This cross member joins the two front corners of a spraying drone's frame; 1,000 are needed a year. Measured from its middle, it enters a socket of 35.6 x 60.6 mm (corner radius 4.1) at each end, with floors 123.5 mm out and an upright M5 bolt through it at 108.5 mm. An electronics case is screwed to its front face at ±87 mm, 20 below and 18 above centre, a tank bracket to its rear face at ±16 mm, 3 below centre, and a tray to its underside at ±60 mm by screws that lean 12°, all M4 and reachable from outside only. In full thrust each corner bends it with 100 N m and the bracket adds 110 N, in fertiliser spray and daily washing.

The sockets fix the outside, so I take 35 x 60 mm with 4 mm corners, which leaves 0.3 mm of glue all round, and a length of 247 mm. What remains is the inside. A 2 mm wall is enough for the bending, but it gives an M4 screw fewer than three threads. An extruded section solves that where it can: a rib 12 mm wide makes top and bottom 5 mm thick, so the tray's screws are tapped straight in, and the M5 bolts clamp on thicker metal.

The side faces stay at 2 mm and get countersunk 6 mm holes for six blind rivet nuts, which are set from outside.

Bending comes to about 108 N m with the bracket's load. At the bolt holes the section has about 6,200 mm³, so the stress is 17 MPa, which 6063-T6 carries easily. The bar is sawn, drilled and tapped in a jig, then anodised against the fertiliser.

CAD program (build123d, mm):

```python
"""Front beam."""

import math
from build123d import *

CUT = Mode.SUBTRACT
SIDES = (-1, 1)  # left, right
CORNERS = [(end, side) for end in (-1, 1) for side in SIDES]
CLEAR = {3: 3.4, 4: 4.5, 5: 5.5, 6: 6.6}  # holes that screws pass
FRAME_AT, FRAME_PITCH = (16, 0, 466), 12
BEAM_W, BEAM_H, BEAM_WALL, BEAM_R = 35, 60, 2, 4
BEAM_RIB, RIVET_NUT = (12, 5), (6, 8, 8.7)  # the tapped rib in top and bottom: wide, thick; M4 nuts in the sides: body, head, length as set
NODE_X, NODE_Y = 245.5, 147.5  # where the beams' centre lines cross
NODE_H = 68
NODE_SEAT = 24
NODE_BOLT = 39
HINGE_AT, HINGE_LEAN, ARM_ANGLE, FOLD = (17.5, -52.5, -5), 7.5, 51, 125
TUBE_OFFSET = 12
HOLDER_AT = 185
HOLDER_WALL = 3.6
HOLDER_SCREWS = [(-8, -46), (8, -68)]
WELL_FLOOR = 3
NOSE_WELL, NOSE_TRAY_WELL = (-155, 146), (-231, 60)
TAIL_WELL = (263, 78)
TAIL_TRAY_WELL = (252, 66)
REAR_PADS = 42
FRONT_PAD = -202
PAD_SCREW = 19
PAD_ANGLE, PAD_ANGLE_SCREWS = (45, 4, 56), (-16, 16)  # leg, wall, length
BATTERY_X = 177
BATTERY_HEAD = 492
GUIDE_Z = 398
GUIDE_SCREWS = [(-8, 5), (8, -25)]
BUS_AT = (286, 0, 464)
BUS_WELL = (-23, 54)
HUB_AT = (-291, 0, -8)
HUB_WALL = 2.2
HUB_LEGS = [(x, y) for x in (-87, 87) for y in (-12, 26)]


def corner_arcs(points, r=0):
    """For each corner (x, y) or (x, y, radius) of an outline: where its arc starts, its middle, its end, and its radius (negative clockwise)."""
    spots, out = [Vector(p[0], p[1]) for p in points], []
    for k, here in enumerate(spots):
        radius = points[k][2] if len(points[k]) > 2 else r
        back, on = (spots[k - 1] - here).normalized(), (spots[(k + 1) % len(spots)] - here).normalized()
        half = math.radians(back.get_angle(on)) / 2
        reach = radius / math.tan(half)
        middle = here + (back + on).normalized() * (radius / math.sin(half) - radius) if radius else here
        out.append((here + back * reach, middle, here + on * reach, math.copysign(radius, on.cross(back).Z)))
    return out


def laid(wire, z, on):
    face = Face(wire)
    return (on.location if isinstance(on, Plane) else on) * Pos(0, 0, z) * (face if face.normal_at().Z > 0 else -face)


def outline(points, r=0, z=0, on=Plane.XY):
    arcs, edges = corner_arcs(points, r), []
    for (a, middle, b, radius), following in zip(arcs, arcs[1:] + arcs[:1]):
        if radius:
            edges.append(Edge.make_three_point_arc(a, middle, b))
        if (following[0] - b).length > 1e-6:
            edges.append(Edge.make_line(b, following[0]))
    return laid(Wire(edges), z, on)


def box_points(w, h, r=0, at=(0, 0)):
    return [(at[0] + sx * w / 2, at[1] + sy * h / 2, r) for sx, sy in ((-1, -1), (1, -1), (1, 1), (-1, 1))]


def oblong(w, h, r=0, at=(0, 0), z=0, on=Plane.XY):
    return outline(box_points(w, h, r, at), z=z, on=on)


def disc(d, at=(0, 0), z=0, on=Plane.XY):
    return laid(Wire.make_circle(d / 2, Plane((at[0], at[1], 0))), z, on)


def spot(place, *point):
    return (place * Pos(*point)).position


def way(place, *direction):
    return spot(place, *direction) - place.position


def height_on(plane, x, y):
    n, o = plane.z_dir, plane.origin
    return o.Z - (n.X * (x - o.X) + n.Y * (y - o.Y)) / n.Z


FRAME = Pos(*FRAME_AT) * Rot(0, FRAME_PITCH, 0)
BEAM_TOP, BEAM_BOTTOM = Plane(FRAME).offset(BEAM_H / 2), Plane(FRAME).offset(-BEAM_H / 2)
HINGES = [Pos(spot(FRAME, end * (NODE_X - HINGE_AT[0]), side * (NODE_Y - HINGE_AT[1]), -end * HINGE_AT[2])) * Rot(0, -HINGE_LEAN, 0) * Rot(0, 0, side * (90 - end * (90 - ARM_ANGLE))) for end, side in CORNERS]
ROOTS = [hinge * Rot(90 - 90 * end * side, 0, 0) for hinge, (end, side) in zip(HINGES, CORNERS)]
HUB = FRAME * Plane(HUB_AT, (0, -1, 0), (-1, 0, 0)).location


def holder_place(k):
    """On the folded tube's axis: x toward the beam, y away from it along the hinge's axis, z along the frame."""
    end, side = CORNERS[k]
    return Plane(spot(ROOTS[k] * Rot(0, 0, FOLD), HOLDER_AT, -TUBE_OFFSET, 0), (0, -side, 0), Vector(0, -side, 0).cross(way(HINGES[k], 0, 0, -end))).location


HOLDERS = [holder_place(k) * Pos(-0.28, 0, 0) for k in range(4)]
HOLDER_REACH = abs(HOLDERS[0].position.Y) - NODE_Y - BEAM_W / 2


def pair(at):
    return [(at[0], side * at[1]) for side in SIDES]


PADS = [FRAME * Pos(REAR_PADS, side * NODE_Y, BEAM_H / 2) for side in SIDES] + [FRAME * Pos(FRONT_PAD, 0, BEAM_H / 2) * Rot(0, 0, 90)]
ABOVE_X = Plane.YZ.location
NODE_BOLTS = [(NODE_BOLT, 0), (0, NODE_BOLT)]


def on_beam(at, up):
    """The head of an upright screw in a well on the beam's top (up = 1) or bottom."""
    return Pos(*at, height_on(BEAM_TOP if up > 0 else BEAM_BOTTOM, *at) + up * WELL_FLOOR) * Rot(90 - 90 * up, 0, 0)


GUIDES = [Plane((BATTERY_X, side * (NODE_Y - BEAM_W / 2), (GUIDE_Z + BATTERY_HEAD) / 2), (side, 0, 0), (0, -side, 0)).location for side in SIDES]
PAD_BRACKET = FRAME * Pos(BEAM_W / 2 - NODE_X, 0, BEAM_H / 2)
NODE_BOLT_PLACES = [FRAME * Pos(end * (NODE_X - x), side * (NODE_Y - y), NODE_H / 2) for end, side in CORNERS for x, y in NODE_BOLTS]
SIDE_SCREWS = {  # M4 screws in the beams' rivet nuts: where each head bears, and what lies under it
    "Holder screw": ([holder * Pos(HOLDER_REACH - HOLDER_WALL - 0.1, y, z) * Rot(0, -90, 0) for holder in HOLDERS for z, y in HOLDER_SCREWS], HOLDER_WALL + 0.1),
    "Guide screw": ([guide * Pos(*at, 3) for guide in GUIDES for at in GUIDE_SCREWS], 3),
    "Angle screw": ([PAD_BRACKET * Pos(PAD_ANGLE[1], y, -PAD_ANGLE[0] + 12) * Rot(0, 90, 0) for y in PAD_ANGLE_SCREWS], PAD_ANGLE[1]),
    "Case screw": ([HUB * Pos(*at, HUB_AT[0] + NODE_X + BEAM_W / 2 + HUB_WALL) for at in HUB_LEGS], HUB_WALL),
}
HOSE_CLIP, HOSE_CLIP_AT = (10, 1.2, 14), 125  # band wide and thick, from the hose to the screw; along the frame
HOSE_CLIPS = [FRAME * Plane((HOSE_CLIP_AT, side * (NODE_Y - HOSE_CLIP[2]), -BEAM_H / 2), (0, side, 0), (0, 0, -1)).location for side in SIDES]
RIB_SCREWS = {  # and those in the beams' ribs
    "Hose screw": ([clip * Pos(HOSE_CLIP[2], 0, 2 * HOSE_CLIP[1]) for clip in HOSE_CLIPS], 2 * HOSE_CLIP[1]),
    "Pad screw": ([pad * Pos(k * PAD_SCREW, 0, 4) for pad in PADS[:2] for k in SIDES], 4),
    "Carrier screw": ([on_beam((BUS_AT[0] + x, y), 1) for x, y in pair(BUS_WELL)], WELL_FLOOR),
    "Tray screw": ([on_beam(at, -1) for at in pair(NOSE_TRAY_WELL) + pair(TAIL_TRAY_WELL)], WELL_FLOOR),
    "Cover screw": ([on_beam(at, 1) for at in pair(NOSE_WELL) + pair(TAIL_WELL)], WELL_FLOOR),
}
RIVET_NUTS, RIB_THREADS = ([place * Pos(0, 0, -under) for places, under in screws.values() for place in places] for screws in (SIDE_SCREWS, RIB_SCREWS))
LONG_BEAM, CROSS_BEAM = 2 * (NODE_X - NODE_SEAT), 2 * (NODE_Y - NODE_SEAT)
BEAMS = {"left": (FRAME * Pos(0, -NODE_Y, 0), LONG_BEAM), "right": (FRAME * Pos(0, NODE_Y, 0), LONG_BEAM),
         "front": (FRAME * Pos(-NODE_X, 0, 0) * Rot(0, 0, 90), CROSS_BEAM), "rear": (FRAME * Pos(NODE_X, 0, 0) * Rot(0, 0, 90), CROSS_BEAM)}


def in_this_beam(which, mouths):
    """Those of the holes' mouths that lie in one beam, in its own frame."""
    place, length = BEAMS[which]
    own = [place.inverse() * mouth for mouth in mouths]
    return [m for m in own if abs(m.position.X) < length / 2 and abs(m.position.Y) < BEAM_W / 2 + 0.1 and abs(m.position.Z) < BEAM_H / 2 + 0.1]


BOLT_HOLES = [place * Pos(0, 0, (BEAM_H - NODE_H) / 2) for place in NODE_BOLT_PLACES]


def beam_hollow():
    y, z, rib, crest = BEAM_W / 2 - BEAM_WALL, BEAM_H / 2 - BEAM_WALL, BEAM_RIB[0] / 2, BEAM_H / 2 - BEAM_RIB[1]
    half = [(y, z, BEAM_R - BEAM_WALL), (rib + 2, z, 1), (rib, crest, 1), (-rib, crest, 1), (-rib - 2, z, 1), (-y, z, BEAM_R - BEAM_WALL)]
    return half + [(-a, -b, r) for a, b, r in half]


which = "front"

body, head, _ = RIVET_NUT
with BuildPart() as box:
    extrude(oblong(BEAM_W, BEAM_H, BEAM_R, on=ABOVE_X), BEAMS[which][1] / 2, both=True)
    extrude(outline(beam_hollow(), on=ABOVE_X), LONG_BEAM, both=True, mode=CUT)
    for mouths, d, depth in ((BOLT_HOLES, CLEAR[5], BEAM_H), (RIB_THREADS, 4, BEAM_RIB[1] + 1), (RIVET_NUTS, body, BEAM_WALL)):
        for mouth in in_this_beam(which, mouths):
            extrude(disc(d, z=1, on=mouth), -depth - 2, mode=CUT)
    for mouth in in_this_beam(which, RIVET_NUTS):
        extrude(-disc(head, on=mouth), (head - body) / 2, taper=45, mode=CUT)

result = box.part
```
